- The middle piece of a helicopter's two swept fins and the mount of its tailplane.
- Datum: mast axis at ground level; y aft, z up.
- Upper fin: y = 3605 to 3862 at z = 1500, 4105 to 4260 at z = 2128. Lower fin: 3615 to 3870 at z = 1335, 3873 to 4048 at z = 952. Formed skins are bonded on both faces.
- Spar caps, bonded on both faces, carry the bending. They lie between 21 and 45 % of the chord, and end at 85 % of the upper span and 46 % of the lower.
- Boom: six M6 at y = 3679 and 3708, z = 1359, 1425 and 1491. Gearbox: M6 at y = 3900, z = 1389 and 1461.
- Tail guard: M5 at y = 3930, z = 975 and 1005. Tailplane brackets: 5 mm rivets at y = 4158, 4185 and 4212, z = 2144.
- Air load 1.4 kPa. 20 a year.

One plate runs through both fins, so their loads meet in a single piece and the boom and gearbox screws hold everything in line. The spar caps take the bending; the core keeps them apart, carries shear and gives the skins a flat edge to bond to. For that 3 mm of 7075 is enough.

It is a flat outline about 1,210 mm high, which a water jet cuts in one setting. A laser's heat would leave fine cracks along the edges of 7075.

The outline's two inner corners, where the ear meets the fins' trailing edges, are rounded to 12 mm, like the windows. If they were sharp, a crack could start there in a fin that shakes.

Four windows save weight. Three of them begin behind the spar caps. The outer one in the lower fin lies past the caps' end, so it can take most of the chord. Their corners have a 12 mm radius against cracks.

An ear reaches aft to y = 3917 for the gearbox screws. At the top a tab rises 33 mm above the upper fin to take the tailplane's rivets.

The part in FreeCAD (millimetres):

```python
"""Fin core. y and z count from the mast axis at ground level; x = 0 is the middle of the plate, which stands 108.5 to the right of the mast."""

import FreeCAD as App
import Part
from FreeCAD import Vector

X = Vector(1, 0, 0)
CLEAR = {5: 5.5, 6: 6.6}
RIVET_HOLE = 5.2
SHAFT_Z = 1425
TAIL_Y = 3885


def drill(places, d, x0, x1):
    """Cylinders along x at these (y, z), to be cut away."""
    return [Part.makeCylinder(d / 2, x1 - x0, Vector(x0, y, z), X) for y, z in places]


def slab(points, x0, x1, radius=0):
    """A polygon of (y, z) with round corners, extruded from x0 to x1."""
    corners = [Vector(x0, y, z) for y, z in points]
    solid = Part.Face(Part.makePolygon(corners + corners[:1])).extrude(X * (x1 - x0))
    if radius:
        solid = solid.makeFillet(radius, [e for e in solid.Edges if e.BoundBox.XLength > (x1 - x0) / 2])
    return solid


def oblong(x0, x1, y0, y1):
    return [(x0, y0), (x1, y0), (x1, y1), (x0, y1)]


def half_thickness(share, chord, thick):
    """Of a NACA four-digit section, at that share of its chord."""
    return 5 * thick * chord * (0.2969 * share ** 0.5 - 0.126 * share - 0.3516 * share ** 2 + 0.2843 * share ** 3 - 0.1036 * share ** 4) + 0.6 * share


GLUE = 0.05


def face_height(r, station):
    """Of the tailplane's section, so far behind its nose. From the front edge of the tailplane's skins it runs straight to the trailing edge."""
    if station <= r["lap"][0]:
        return half_thickness(station / r["chord"], r["chord"], r["thick"])
    return r["skin"] + GLUE + (face_height(r, r["lap"][0]) - r["skin"] - GLUE) * (r["chord"] - station) / (r["chord"] - r["lap"][0])


BAND_SCREW_Y = (3679, 3708)
CORE_T = 3
FINS = {"upper": [(1500, 3605, 3862), (2128, 4105, 4260)], "lower": [(1335, 3615, 3870), (952, 3873, 4048)]}  # z, leading and trailing edge at root and tip
FIN_LUG_Z = 66
FIN_SPACER_AT = [(TAIL_Y + 15, SHAFT_Z + s * 36) for s in (-1, 1)]
STABILISER = dict(y=4185, z=2173, chord=180, lead=54, thick=0.1, lap=(78, 91), skin=0.5)
CLEAT_RIVETS = (-27, 0, 27)
STABILISER_FLAT = 0.35  # taken off both faces of its spar, as seats for cleats and screws
SHOE_SCREWS = [(3930, 975), (3930, 1005)]


def stabiliser_half():
    return face_height(STABILISER, STABILISER["lead"]) - STABILISER_FLAT


def cleat_top():
    return STABILISER["z"] - stabiliser_half()


def on_fin(which, span, chord):
    """(y, z) at these shares of a fin's span and chord."""
    z, a, b = (u + (v - u) * span for u, v in zip(*FINS[which]))
    return a + (b - a) * chord, z


def spar_screws():
    return [(y, SHAFT_Z + k * FIN_LUG_Z) for y in BAND_SCREW_Y for k in (-1, 0, 1)]


(z0, a0, b0), (z1, a1, b1) = FINS["upper"]
(z2, a2, b2), (z3, a3, b3) = FINS["lower"]
half, top, ear = CORE_T / 2, cleat_top() - 3, TAIL_Y + 32
through = (-half - 1, half + 1)

part = slab([(a3, z3), (b3, z3), (b2, z2), (ear, z2 + 35), (ear, z0 - 22), (b0, z0), (b1, z1), (b1 + 20, top), (a1 + 26, top), (a1, z1), (a0, z0), (a2, z2)], -half, half)
corners = [Vector(0, *corner) for corner in ((b2, z2), (b0, z0))]
part = part.makeFillet(12, [e for e in part.Edges if any(e.CenterOfMass.distanceToPoint(c) < 0.01 for c in corners)])  # where the ear meets the trailing edges

cuts = []
for which, outer_window in zip(FINS, ((0.5, 0.9, 0.46), (0.52, 0.78, 0.14))):
    for low, high, front in ((0.1, 0.45, 0.5), outer_window):
        cuts.append(slab([on_fin(which, *p) for p in oblong(low, high, front, 0.86)], *through, radius=12))
cuts += drill(FIN_SPACER_AT + spar_screws(), CLEAR[6], *through)
cuts += drill(SHOE_SCREWS, CLEAR[5], *through)
cuts += drill([(STABILISER["y"] + y, cleat_top() - 20) for y in CLEAT_RIVETS], RIVET_HOLE, *through)

result = part.cut(cuts)
Part.show(result)
```
